Fixed half of a small outrunner motor that drives a drone's propeller directly. Datum: the mounting face, z = 0, on the motor's axis.

- Mounting: four M3 screws from below on two crossed pairs, 16 and 19 mm apart. They reach up to z = 4.
- Two ball bearings, 7.938 mm outside and 3.571 wide. The lower is flush with z = 0; the upper ends at z = 21.3. Their height decides a spring washer's preload. They have little internal play to lose.
- Wound stator: bore 10.04 mm, 12 mm long, from z = 7 up. It is bonded on.
- Three motor leads leave to one side in a sleeve 7 mm wide and 3 mm high, centred at z = 3.
- A rotating ring, 26 mm bore and 28 mm outside, starts at z = 5.
- Loads: 9.7 N of lift through the lower bearing's inner ring, 0.15 N m of reaction torque, and heat from the winding.
- 20,000 a year.

Heat, bearing fits and concentric diameters all point to turned aluminium. 6061-T6 machines well and takes anodising.

A flange, 27 mm across and 4.5 mm thick, stays 0.5 mm under the rotating ring. A 12 mm shoulder sets the stator at z = 7, and a 10 mm tube carries it. The tube's bore is 6.8 mm, so each bearing seat ends in a step. Lift pushes the lower bearing up against its step, and the press fit needn't hold it.

The seats are 7.922 to 7.931 mm: a light press that leaves the bearings some play. About 1 mm of wall remains round the upper one. Both steps are held to 0.035 mm each way, because they set the preload.

The four M3 holes go through the flange. The torque puts only 0.15 / 0.00875 / 4 = 4.3 N on each screw. A notch 7.4 mm wide lets the leads out, and three 4.5 mm holes open the flange under the winding.

The model, in build123d:

```python
"""Motor base."""

import functools
import math
from build123d import *

MOTOR_HOLES = [(r * math.cos(math.radians(a)), r * math.sin(math.radians(a))) for r, a in ((8, 45), (9.5, 135), (8, 225), (9.5, 315))]  # M3, pairs at 16 and 19
BASE_D, BASE_H, BASE_EDGE, SHOULDER_D, TUBE_D, TUBE_BORE = 27, 4.5, 1, 12, 10, 6.8
BASE_VENT_D, BASE_VENT_R = 4.5, 9.5
BASE_VENTS = [(0, -BASE_VENT_R), (BASE_VENT_R, 0), (0, BASE_VENT_R)]
NOTCH_W, NOTCH_R, NOTCH_CORNER, SEAT_LEAD_IN = 7.4, 6.5, 2.5, 0.3
BEARING_D = 7.938
BEARING_W = 3.571
SEAT_D = BEARING_D - 0.012
STATOR_Z = 7
TUBE_TOP = 21.3


def outline(points):
    with BuildSketch() as sketch:
        with BuildLine():
            Polyline(*points, close=True)
        make_face()
    return sketch.sketch


def turned_part(profile):
    """A solid of revolution about z, from (radius, z) points."""
    with BuildPart() as part:
        with BuildSketch(Plane.XZ):
            add(outline(profile))
        revolve(axis=Axis.Z)
    return part.part


@functools.cache
def make_motor_base():
    seat, bore, tube, lead_in = SEAT_D / 2, TUBE_BORE / 2, TUBE_D / 2, SEAT_LEAD_IN
    with BuildPart() as base:
        add(turned_part([(seat + lead_in, 0), (BASE_D / 2 - BASE_EDGE, 0), (BASE_D / 2, BASE_EDGE), (BASE_D / 2, BASE_H), (SHOULDER_D / 2, BASE_H), (SHOULDER_D / 2, STATOR_Z),
                         (tube, STATOR_Z), (tube, TUBE_TOP - 0.3), (tube - 0.3, TUBE_TOP), (seat + lead_in, TUBE_TOP), (seat, TUBE_TOP - lead_in), (seat, TUBE_TOP - BEARING_W),
                         (bore, TUBE_TOP - BEARING_W), (bore, BEARING_W), (seat, BEARING_W), (seat, lead_in)]))
        with BuildSketch():
            with Locations(*MOTOR_HOLES):
                Circle(3 / 2)
            with Locations(*BASE_VENTS):
                Circle(BASE_VENT_D / 2)
            with Locations((-NOTCH_R - 5, 0)):
                RectangleRounded(10, NOTCH_W, NOTCH_CORNER)  # the leads' way out
        extrude(amount=BASE_H, mode=Mode.SUBTRACT)
    return base.part


result = make_motor_base()
```
